- Optical bench of a 200 to 1100 nm spectrophotometer, right to 2 nm. 2,000 a year.
- Datum: the grating's axis at support level; x rearward, y left, angles from x.
- Supports: −95/−7, −95/203, 58/353, 110/8, 74/168, 153/171, −89/373.
- Beam 32 up. Grating: 1200 lines/mm; slits 125 away, at 40° and 90°.
- Filter axis 0/68; it and the grating turn on pins with 4 mm shanks.
- Source mirror's axis: 200 out at 40°. Two lamps, 50 W together, on a metal plate, cooled by 3.5 l/s from below.
- Sample changer's axis −17/292, in a chamber x −122 to 45.5, y 226 (198 beyond x 15) to 360; foam seals its rim, 46 up. Spills leave through an 8.6 bore at −104/338.
- Detector at y 400.
- NEMA 14 motors underneath: on mirror and changer axes, 58.6 from the grating's at 140°, 49.6 from the filter's at 120°.
- Rooms 5 to 40 °C.

A slit that shifts by 0.1 moves the reading by 0.1 × 833/125 = 0.67 nm, a third of the allowance. Grating pivot, slits, sample and detector therefore all sit on one moulding.

PBT with 30% glass is stiff, bears the lamps' warmth, and is black right through. The deck is 3 thick. Walls 2.4 thick and 43 high part the rooms, keep light out and stiffen the deck.

- **Slits and lenses:** their plates stand on sills between two ribs, which centre them.
- **Stray light:** nine vanes on the grating room's front wall trap the undispersed beam.
- **Pivots:** the two pin bores are reamed, since a loose pin would tilt the grating.
- **Heat:** the lamp plate stands on bosses 4 high, and eight slots in the deck feed air under it.
- **Spills:** a dam 8 high rings the changer's motor, and a spout drains the chamber.

The mould opens straight up and down.

CAD program (FreeCAD, mm):

```python
"""Optical frame. The brief's datum, the grating's axis at support level, lies at (152, -188, 53) here; the axes run the same way."""

import FreeCAD as App
import Part
from FreeCAD import Vector
from math import cos, degrees, radians, sin, tan

WALL = 3
DRAFT = 1
ROOT = 1.5
RIB_ROOT = 1
BAY_Y = -5.5
SPRUE_HOLE = 7
DRAIN = (48, 150)
DECK, BEAM, RIM, RIB, FINE = 56, 85, 99, 2.4, 0.5
GRATING_AT, ARM, ENTRANCE = Vector(152, -188, 0), 125, 40  # 1200 lines/mm, 50 degrees between the arms: 1100 nm at 46.7 degrees
MIRROR_U = 75
LAMP_ARM = 50
LAMP_ANGLE = 36
MIRROR_SWING = (-3, LAMP_ANGLE + 3)  # past each lamp, so that the motor can seek the brightest aim
PORT = 1.45  # from a wall's middle to the plate bonded on it
MASK_U, LENS_Y, CHAMBER_X, CHAMBER_Y = -40, -14, 197.5, (38, 172)
PLATE, WIDE_PLATE, PLATE_H = (18, 8), (28, 19), 27  # width, hole
MODULE = 0.5
PINION = 18
MESH_PLAY = 0.1
GEAR_Z = 61
GEAR_W = 3
HUB_Z = (57, 69)
GRATING_GEAR = (216, 140, (-2, 48))  # teeth, way to the pinion, travel; 0.9 degrees / 16 / 12 = 0.005 a step
FILTER_GEAR = (180, 120, (-40, 40))
FILTER_AT = GRATING_AT + Vector(0, 68, 0)
FILTER_EDGE = 37
SPRING_POST = GRATING_AT + Vector(50, -17, 0)
SPRING_Z = 67.5
MOTOR_PITCH = 26
HOLDER_EDGE = 104
LAMP_ROOM, AIR_SLOTS, AIR_SLOT, AIR_GAP = (212, 358.5, -168, BAY_Y), (*range(-40, 15, 9), 41), (5, 47, 4), 4
CARRIER_HOLES = [(14, -56), (14, 48), (64, -43), (64, 34)]
SOCKET_HOLE = 12
CONNECTOR = (8, 18)
CONNECTOR_PITCH = 30
FRAME_SCREWS = [(57, -195), (57, 15), (210, 165), (262, -180), (226, -20), (305, -17), (63, 185)]
FRAME_SPRUE = (192, -20)  # drilled out, clear of the rooms
OPTICS_SCREWS = [(82, -203), (82, -76), (223, -159), (128, -3), (186.5, 199)]
DETECTOR_Y = 212
DETECTOR_FOOT = (12, -22)
PIVOT = (6, 4)
GROMMET = (11, 6.4)  # its hole passes a four-way JST PH plug
CELL_AT = (17, -39)
CAROUSEL_AT = Vector(GRATING_AT.x - CELL_AT[0], 104, 0)
DAM = (54.6, 8)
HUB_NECK = (18, 10)


def polar(r, angle):
    return Vector(r * cos(radians(angle)), r * sin(radians(angle)), 0)


def place(at, turn=0):
    return App.Placement(Vector(*at), App.Rotation(Vector(0, 0, 1), turn))


def spots(points):
    return [place(at) for at in points]


def rect(x0, x1, y0, y1):
    return [(x0, y0), (x1, y0), (x1, y1), (x0, y1)]


def patch(length, width):
    return rect(-length / 2, length / 2, -width / 2, width / 2)


SOURCE = place(GRATING_AT + polar(ARM, ENTRANCE), ENTRANCE)  # under the entrance slit, x toward the mirror
HALOGEN = SOURCE.multVec(polar(LAMP_ARM, 180 - LAMP_ANGLE) + Vector(MIRROR_U, 0, 0))
LAMP_CONNECTOR = place((336, -30))
MIRROR_AT, MIRROR_TURN = SOURCE.multVec(Vector(MIRROR_U, 0, 0)), ENTRANCE + 180 - LAMP_ANGLE / 2
BEAM_X, EXIT_Y = GRATING_AT.x, GRATING_AT.y + ARM + PORT
SLIT_PORTS = [SOURCE * place((PORT, 0), 180), place((BEAM_X, EXIT_Y), -90)]
LENS_PORTS = [*(place((BEAM_X, y), -90) for y in (LENS_Y, CHAMBER_Y[0])), SOURCE * place((MASK_U, 0), 180)]  # lens, window, the grating's mask
DETECTOR_PORT = place((BEAM_X, CHAMBER_Y[1]), 90)
PINIONS = [at + polar(MODULE * (gear[0] + PINION) / 2 + MESH_PLAY, gear[1]) for at, gear in ((GRATING_AT, GRATING_GEAR), (FILTER_AT, FILTER_GEAR))]
MOTORS = [place(at, turn) for at, turn in zip([*PINIONS, MIRROR_AT, CAROUSEL_AT], (-45, -45, ENTRANCE + 45, 0))]
MOTOR_SCREWS = [m.multVec(Vector(s * MOTOR_PITCH / 2, s * MOTOR_PITCH / 2, 0)) for m in MOTORS for s in (-1, 1)]
SENSORS = [place(GRATING_AT, GRATING_GEAR[1] - GRATING_GEAR[2][1] - 6) * place((30, -9)),  # sees the sector's edge at zero order
           place(CAROUSEL_AT, -90) * place((0, -HUB_NECK[0] / 2 - 13.2))]  # sees the hub's index pin
CARRIER_SCREWS = [SOURCE.multVec(Vector(x, y, 0)) for x, y in CARRIER_HOLES]
DECK_SCREWS = [*(at.Base for at in SENSORS), *(LAMP_CONNECTOR.multVec(Vector(0, s * CONNECTOR_PITCH / 2, 0)) for s in (-1, 1)),
               *(Vector(BEAM_X + s * DETECTOR_FOOT[0], DETECTOR_Y + DETECTOR_FOOT[1], 0) for s in (-1, 1)), *CARRIER_SCREWS]
WIRE_HOLES = [SENSORS[0] * place((9, -2), 90), place(CAROUSEL_AT + Vector(0, -22.3, 0)), place((BEAM_X + 36, CHAMBER_Y[1] + 12), 90)]
LEAD_HOLES = [SOURCE.multVec(Vector(25, -79, 0)), SOURCE.multVec(Vector(28, 68, 0))]  # for the cut-out's leads and the carrier's earth
SLIT_WALL, MASK_WALL = ([(at.x - (y - at.y) * tan(radians(ENTRANCE)), y) for y in ends]
                        for at, ends in ((SLIT_PORTS[0].Base, (-135, EXIT_Y)), (LENS_PORTS[2].Base, (-175, -113))))
PARTITION = [*MASK_WALL, (MASK_WALL[1][0], EXIT_Y)]
ANTECHAMBER = SLIT_WALL + PARTITION[::-1]  # keeps the white light that would miss the grating
MONOCHROMATOR = [(70, -215), (222, -215), *PARTITION, (70, EXIT_Y)]
TUNNEL_X = (116, 167)
CHAMBER = [(30, CHAMBER_Y[0]), (TUNNEL_X[1], CHAMBER_Y[0]), (TUNNEL_X[1], 10), (CHAMBER_X, 10), (CHAMBER_X, CHAMBER_Y[1]), (30, CHAMBER_Y[1])]
DETECTOR_ROOM = (120.5, CHAMBER_X, CHAMBER_Y[1], DETECTOR_Y + 4)
ROOMS = [ANTECHAMBER, MONOCHROMATOR, rect(*TUNNEL_X, EXIT_Y, LENS_Y), rect(*TUNNEL_X, LENS_Y, CHAMBER_Y[0]), CHAMBER, rect(*DETECTOR_ROOM)]
FIRST_ROOMS = [*MONOCHROMATOR[:3], *SLIT_WALL, (70, EXIT_Y)]  # around antechamber and monochromator
ALL_ROOMS = [*FIRST_ROOMS[:-1], (TUNNEL_X[1], EXIT_Y), (TUNNEL_X[1], 10), (CHAMBER_X, 10), (CHAMBER_X, DETECTOR_ROOM[3]),
             (DETECTOR_ROOM[0], DETECTOR_ROOM[3]), (DETECTOR_ROOM[0], CHAMBER_Y[1]), (30, CHAMBER_Y[1]), (30, CHAMBER_Y[0]),
             (TUNNEL_X[0], CHAMBER_Y[0]), (TUNNEL_X[0], EXIT_Y), (70, EXIT_Y)]
DECK_OUTLINE = [(24, 5), (48, 5), (48, -219), (240, -219), (286, -172), (360.5, -172), (360.5, -3), (218, -3), (218, 180), (204, 180), (204, 220), (116, 220), (116, 178), (75, 178), (75, 194), (51, 194), (51, 178), (24, 178)]


def outline(points, z, r=0, grow=0):
    """The edges of a counter-clockwise polygon at level z, its corners r round before it grows."""
    points = [Vector(x, y, z) for x, y in points]
    normals = [(b - a).normalize().cross(Vector(0, 0, 1)) for a, b in zip(points, points[1:] + points[:1])]
    corners = []
    for point, m, n in zip(points, normals[-1:] + normals[:-1], normals):
        way = (m + n) * (1 / (1 + m.dot(n)))
        if r:
            bend = r if m.cross(n).z > 0 else -r
            centre = point - way * bend
            corners.append([centre + k * (bend + grow) for k in (m, (m + n).normalize(), n)])
        else:
            corners.append([point + way * grow])
    edges = []
    for corner, following in zip(corners, corners[1:] + corners[:1]):
        if r:
            edges.append(Part.Arc(*corner).toShape())
        edges.append(Part.makeLine(corner[-1], following[0]))
    return edges


def drafted(points, z0, z1, draft=0, r=0, grow=0):
    """The outline drawn from level z0 to z1, narrowing on the way by the draft."""
    start = outline(points, z0, r, grow)
    end = outline(points, z1, r, grow - abs(z1 - z0) * tan(radians(draft)))
    faces = [Part.Face(Part.Wire(start)), Part.Face(Part.Wire(end))]
    for a, b in zip(start, end):
        a0, a1 = [v.Point for v in a.Vertexes]
        b0, b1 = [v.Point for v in b.Vertexes]
        if isinstance(a.Curve, Part.Circle):
            turn = degrees(a.LastParameter - a.FirstParameter)
            faces.append(Part.makeLine(a0, b0).revolve(a.Curve.Center, a.Curve.Axis, turn))
        else:
            faces.append(Part.Face(Part.makePolygon([a0, a1, b1, b0, a0])))
    return Part.Solid(Part.Shell(faces))


def disc(d, z0, z1, draft=0):
    """A round pin from level z0 to z1, narrowing on the way by the draft."""
    height = abs(z1 - z0)
    base = Vector(0, 0, min(z0, z1))
    if not draft:
        return Part.makeCylinder(d / 2, height, base)
    r0, r1 = d / 2, d / 2 - height * tan(radians(draft))
    if z1 < z0:
        r0, r1 = r1, r0
    return Part.makeCone(r0, r1, height, base)


def pad(body, solid, places=(App.Placement(),)):
    return body.fuse([solid.transformed(at.toMatrix()) for at in places]).removeSplitter()


def pocket(body, solid, places=(App.Placement(),)):
    return body.cut([solid.transformed(at.toMatrix()) for at in places]).removeSplitter()


def inside_corners(body, width):
    """The sharp inside edges that are this long, and whose two faces are this wide."""
    hollow = []
    for edge in body.Edges:
        if edge.Length <= width:
            continue
        sides = body.ancestorsOfType(edge, Part.Face)
        if len(sides) != 2:
            continue
        middle = edge.valueAt(edge.getParameterByLength(edge.Length / 2))
        m, n = [face.normalAt(*face.Surface.parameter(middle)) for face in sides]
        # In an inside corner, each face runs the way that the other one looks
        ways = [n - m * m.dot(n), m - n * m.dot(n)]
        if ways[0].Length <= 0.75:
            continue
        for way in ways:
            way.normalize()
        if all(face.distToShape(Part.Vertex(middle + way * k))[0] < k / 15 for face, way in zip(sides, ways) for k in (width / 2, width)):
            hollow.append(edge)
    return hollow


def sector_edges(gear):
    teeth, mesh, (back, on) = gear
    return mesh - on - 6, mesh - back + 6


def stop_posts():
    """Middles of the posts, 4 across, that end the travel of grating, filters and mirror."""
    swings = [(GRATING_AT, 45, *map(sum, zip(sector_edges(GRATING_GEAR), GRATING_GEAR[2]))),
              (FILTER_AT, 34, FILTER_EDGE + FILTER_GEAR[2][0], sector_edges(FILTER_GEAR)[1] + FILTER_GEAR[2][1]),
              (MIRROR_AT, 18, *(MIRROR_TURN + side * HOLDER_EDGE + end for side, end in zip((-1, 1), MIRROR_SWING)))]
    return [at + polar(r, a) + polar(2, a + side) for at, r, first, last in swings for a, side in ((first, -90), (last, 90))]


def plate_seat(body, places, width, hole):
    """A notch for the beam in a wall, a sill for the plate that covers it, and two ribs that centre the plate."""
    notch = hole + 2
    body = pocket(body, drafted(patch(6, notch), BEAM - max(6, notch / 2), RIM + 1, -DRAFT), places)
    body = pad(body, drafted(rect(0, PORT + 1.5, -1, 1), BEAM - PLATE_H / 2, DECK, -FINE), places)
    ribs = [at * place((0, s * (width + 2.1) / 2)) for at in places for s in (-1, 1)]
    return pad(body, drafted(rect(0, PORT + 1.5, -0.8, 0.8), BEAM + 6, DECK, -FINE), ribs)


body = drafted(DECK_OUTLINE, DECK - WALL, DECK, grow=WALL)
# The lamp room's wall stiffens the deck, leads the air, and bars the way from the lamp bay to the mains
body = pad(body, drafted(rect(*LAMP_ROOM), RIM + 2, DECK, -FINE, 4, RIB / 2))
body = pocket(body, drafted(rect(*LAMP_ROOM), RIM + 2, DECK, FINE, 4, -RIB / 2))
body = pocket(body, drafted(FIRST_ROOMS, DECK, RIM + 2))
body = pocket(body, drafted(FIRST_ROOMS, RIM - 4.5, RIM + 2, -DRAFT, grow=4.2))
body = pad(body, drafted(ALL_ROOMS, RIM, DECK, -FINE, grow=RIB / 2))
for room in ROOMS:
    body = pocket(body, drafted(room, RIM, DECK, FINE, grow=-RIB / 2))
body = body.makeFillet(ROOT, [e for e in inside_corners(body, WALL) if 0 <= e.CenterOfMass.z <= BEAM])
around = drafted(DECK_OUTLINE, DECK - WALL, DECK + ROOT, grow=2 * WALL)
body = pocket(body, around.cut(drafted(DECK_OUTLINE, DECK - WALL, DECK + ROOT, DRAFT, 4)))

body = plate_seat(body, SLIT_PORTS + LENS_PORTS, *PLATE)
body = plate_seat(body, [DETECTOR_PORT], *WIDE_PLATE)
# vanes trap the zero order
vanes = spots((MONOCHROMATOR[0][0], -140 + 12 * i) for i in range(-4, 5))
body = pad(body, drafted(rect(0, 11, -0.7, 0.7), RIM - 5, DECK, -FINE), vanes)

# a dam keeps spills from motor and sensor
dam = disc(DAM[0] + 4.4, DECK, DECK + DAM[1], DRAFT).cut(disc(DAM[0], DECK, DECK + DAM[1], -DRAFT))
body = pad(body, dam, spots([CAROUSEL_AT]))
# they leave by a spout, through a pillar of the base
drain = spots([DRAIN])
body = pad(body, disc(7.4, DECK - WALL, DECK - 12, DRAFT), drain)
body = pocket(body, disc(4.6, DECK - 12, DECK - WALL, FINE), drain)
body = pocket(body, disc(4.4, DECK - WALL, DECK, -20), drain)

screws = spots(OPTICS_SCREWS)
body = pad(body, disc(7.6, RIM, DECK, -DRAFT), screws)
body = pocket(body, disc(4, RIM - 9, DECK - WALL, -DRAFT), screws)
body = pocket(body, disc(2.4, RIM, RIM - 9), screws)

screws = spots(FRAME_SCREWS)
body = pad(body, disc(7.8, DECK, DECK + 9, DRAFT), screws)
body = pocket(body, disc(3, DECK + 9, DECK - WALL, FINE), screws)

pivots = spots([GRATING_AT, FILTER_AT])
body = pad(body, disc(9.5, DECK, HUB_Z[0], DRAFT), pivots)
body = pad(body, disc(9.5, DECK - WALL, HUB_Z[0] - 10, DRAFT), pivots)
body = pocket(body, disc(PIVOT[1], HUB_Z[0], HUB_Z[0] - 10), pivots)

body = pad(body, disc(4.1, DECK, GEAR_Z + GEAR_W, 0.6), spots(stop_posts()))
body = pad(body, disc(3.2, DECK, SPRING_Z + 3.5, FINE), spots([SPRING_POST]))
body = pad(body, disc(6.6, DECK, DECK + AIR_GAP, DRAFT), spots(CARRIER_SCREWS))

screws = spots(DECK_SCREWS)
body = pad(body, disc(6.6, DECK - WALL, DECK - 9.5, DRAFT), screws)
body = pocket(body, disc(2.4, DECK + AIR_GAP, DECK - 9.5), screws)
body = body.makeFillet(RIB_ROOT, inside_corners(body, 1.5 * WALL))

body = pad(body, disc(7.6, DECK, DECK + 1), spots(MOTOR_SCREWS))
for points, d in (([m.Base for m in MOTORS], 22.2), (MOTOR_SCREWS, 3.4), ([HALOGEN], SOCKET_HOLE), (LEAD_HOLES, 10), ([FRAME_SPRUE], SPRUE_HOLE)):
    body = pocket(body, disc(d, DECK + 1, DECK - WALL), spots(points))
u0, u1, width = AIR_SLOT
body = pocket(body, drafted(patch(*GROMMET), DECK, DECK - WALL, r=3.1), WIRE_HOLES)
body = pocket(body, drafted(patch(*CONNECTOR), DECK, DECK - WALL, grow=0.3), [LAMP_CONNECTOR])
body = pocket(body, drafted(rect(u0, u1, -width / 2, width / 2), DECK, DECK - WALL, r=1.9), [SOURCE * place((0, v)) for v in AIR_SLOTS])

result = body
Part.show(result)
```
